- Closes the underside of a small inspection robot against splashes and gravel.
- Datum: centre of the body, x across, y to the rear, in mm.
- It meets a flat rim of 310 x 296, 27 above the floor. The rim steps in by 10, with a quarter circle, beyond 76 from each centre line; the corners are cut at x + y = 249. At the front is an open notch, 69 wide, back to y −97.5.
- M3 threads at (±71, ±143.5), (±150.5, ±71), (±150.5, 0) and (±39, −108).
- A 1.5 mm sealing cord in a 1.1 mm deep groove of the rim, inboard of the screws.
- The robot may ground on a kerb with 100 N.
- Keep 20 mm free above the floor.
- 100 a year; it comes off for every battery change.

A flat lid with a stepped outline is a laser job: no tool, and the notch and corner cuts cost only cutting time. I take 5052-H32 sheet, anodised against wet.

Thickness follows from the screws. Nothing should hang below the plate and catch on a kerb, so the twelve M3 heads are countersunk. A 6.8 mm countersink at 90° over a 3.4 mm hole is 1.7 mm deep. Sheet of 2 mm just holds it; 1.5 mm would not. The underside then lies 25 mm above the floor, 5 mm more than asked.

The outline follows the rim, so no lip stands out, save in the notch's two back corners. There the rim is square and the plate is rounded by 3 mm, so it stands out by up to 1.2 mm, which touches nothing. The plate has no holes inside the cord's line. The cord needs a flat face, so there are no bends or beads.

The part in build123d (millimetres):

```python
"""Bottom cover."""

import math
from build123d import *

HALF_W, HALF_L = 155, 148
COVER_T = 2
STEP, STEP_AT = 10, 76  # each side steps in by a quarter circle before the corner
CORNER_CUT = 34
CORNER_SUM = HALF_W + HALF_L - 2 * STEP - CORNER_CUT  # x + y along a corner wall
CORNER_R = CORNER_SUM / math.sqrt(2)  # centre to a corner wall
NOTCH_X, NOTCH_Y, NOTCH_R = 34.5, -97.5, 3
SCREW_IN = 4.5  # cover screws from the edge
COVER_SCREWS = [(sx * x, sy * y) for x, y in ((71, HALF_L - SCREW_IN), (HALF_W - SCREW_IN, 71)) for sx in (1, -1) for sy in (1, -1)]
COVER_SCREWS += [(HALF_W - SCREW_IN, 0), (SCREW_IN - HALF_W, 0)]
CLEAR = {2: 2.4, 2.5: 2.9, 3: 3.4, 5: 5.5}
SINK_D = 6.8
CHEEK_COVER_SCREW = (NOTCH_X + SCREW_IN, -108)


def grid(width, length, x=0, y=0):
    return [(x + sx * width / 2, y + sy * length / 2) for sx in (-1, 1) for sy in (-1, 1)]


ALL_COVER_SCREWS = COVER_SCREWS + [(s * CHEEK_COVER_SCREW[0], CHEEK_COVER_SCREW[1]) for s in (1, -1)]


def facing(x, y, z, way):
    """A place whose z axis points along "+X", "-Y" and so on."""
    turn = {"+Z": (0, 0, 0), "-Z": (0, 180, 0), "+X": (0, 90, 0), "-X": (0, -90, 0), "+Y": (-90, 0, 0), "-Y": (90, 0, 0)}
    return Pos(x, y, z) * Rot(*turn[way])


def cutouts(grow=0):
    """What is taken from the rectangle, each grown by so much: eight steps, four corners and the notch."""
    size, places = 100, []
    for sx, sy in grid(2, 2):
        for x, y in ((STEP_AT, HALF_L - STEP), (HALF_W - STEP, STEP_AT)):
            places.append((Pos(sx * (x + size / 2), sy * (y + size / 2)), size, STEP))
        places.append((Rot(0, 0, math.degrees(math.atan2(sy, sx))) * Pos(CORNER_R + size / 2, 0), size, 1))
    places.append((Pos(0, NOTCH_Y - size / 2), 2 * NOTCH_X, NOTCH_R))
    shapes = []
    for place, width, radius in places:
        with BuildSketch() as cut:
            with Locations(place):
                RectangleRounded(width + 2 * grow, size + 2 * grow, radius + grow)
        shapes.append(cut.sketch)
    return shapes


def body_plan():
    """Shell and cover seen from above."""
    with BuildSketch() as plan:
        Rectangle(2 * HALF_W, 2 * HALF_L)
        for cut in cutouts():
            add(cut, mode=Mode.SUBTRACT)
    return plan.sketch


with BuildPart() as cover:
    with BuildSketch():
        add(body_plan())
    extrude(amount=COVER_T)
    with Locations(*[facing(x, y, 0, "-Z") for x, y in ALL_COVER_SCREWS]):
        CounterSinkHole(CLEAR[3] / 2, SINK_D / 2, counter_sink_angle=90)

result = cover.part
```
